- Closes the coin-cell compartment of a toy's remote. Under UL 4200A a child must not open it, and its screw must stay with it.
- Datum: middle of the door's recess, at the remote's outer face. Depths run inward, mm.
- Recess: 34.9 × 24.3, corner radius 4.15, 1.2 deep.
- At x −16.3 the compartment's opening ends at a ledge, whose inner face is 2.2 deep.
- At that end, cell and holder begin 3.6 deep, and on the centreline a spring contact 3 wide comes down to 3.35.
- Threaded boss at (13.3, 0): its end is 2.7 deep, in a well 5.9 across.
- Screw: 1.7 thread; head 3.2 across, 1.4 high; under it a waist 1.15 across and 1.7 long.
- Indoor use, opened a few times a year; 200,000 doors yearly.

With the ledge at one end and the boss at the other, the door needs hooks and one screw. It is moulded in ABS, 1.2 mm thick and flush, with 0.15 mm round it; a slide forms the hooks' undersides.

Two hooks, each 4.5 mm wide, reach 1.25 mm under the ledge with 0.15 mm of play. A gap of 4 mm between them lets the spring contact pass. Their tops stay 0.2 mm below the cell.

At the screw, a round boss 5.6 mm across enters the well. The head sits 0.2 mm below the surface, on 1.1 mm of plastic. The hole there is 1.4 mm: the thread is turned through it once, and then the waist runs loose. Since 1.4 mm is less than the thread's 1.7, the loosened screw can't drop out of the door. It can still be turned out the way it was turned in: after 0.6 mm its thread meets the hole again, and if the door is held down it climbs through. So the door must be left free to rise with the screw, and the remote's instructions must say so. Whether it passes the standard's abuse tests is still to be shown.

The part in CadQuery (millimetres):

```python
"""Battery door. Two hooks go under the back's ledge at one end, and its captive screw locks the other.

The origin is the remote's middle, at its seam; Z runs inward from the door. The brief's datum is at (2.3, 0, -8).
"""

import math
import cadquery as cq

DRAFT = 0.7
CAPTIVE_D = 1.4
HEAD_ROOM_D = 3.7
TUBE_D = 5.6
REMOTE_BACK = 8
REMOTE_WALL = 2
COIN_X = -3
COIN_D = 20
DOOR_X, DOOR, DOOR_T, DOOR_SCREW, DOOR_SEAT_Z = 2.3, (34.6, 24), 1.2, (15.6, 0), -5.3
LATCH_SPAN, LATCH_W, LATCH_L, LATCH_T, HOOK_ROOT_X, LEDGE_Z = 13, 4.5, 1.4, 1.05, COIN_X - COIN_D / 2 - 0.85, REMOTE_WALL - REMOTE_BACK + 0.35


def post(at, d, z0, z1, draft=DRAFT):
    """A round boss or hole, d across at z0, that widens toward z1."""
    height = abs(z1 - z0)
    tip, toward = cq.Vector(*at, z0), cq.Vector(0, 0, z1 - z0)
    return cq.Workplane(obj=cq.Solid.makeCone(d / 2, d / 2 + height * math.tan(math.radians(draft)), height, tip, toward))


def door_screw_well():
    return post(DOOR_SCREW, HEAD_ROOM_D, DOOR_SEAT_Z - 1.1, -REMOTE_BACK)


inside, root, top = DOOR_T - REMOTE_BACK, HOOK_ROOT_X, LEDGE_Z + LATCH_T

door = (
    cq.Workplane("XY", origin=(DOOR_X, 0, -REMOTE_BACK))
    .rect(*DOOR)
    .extrude(DOOR_T)
    .edges("|Z")
    .fillet(4)
)
captive_hole = cq.Workplane("XY", origin=(*DOOR_SCREW, -REMOTE_BACK)).circle(CAPTIVE_D / 2).extrude(REMOTE_BACK)
door = door.union(post(DOOR_SCREW, TUBE_D, DOOR_SEAT_Z, inside)).cut(door_screw_well()).cut(captive_hole)

hook = [
    (root, inside),
    (root + LATCH_T, inside),
    (root + LATCH_T, top),
    (root - LATCH_L + 0.3, top),
    (root - LATCH_L, top - 0.3),
    (root - LATCH_L, LEDGE_Z),
    (root, LEDGE_Z),
]
for y in (LATCH_SPAN / 2, LATCH_W - LATCH_SPAN / 2):
    door = door.union(cq.Workplane("XZ", origin=(0, y, 0)).polyline(hook).close().extrude(LATCH_W))

result = door
```
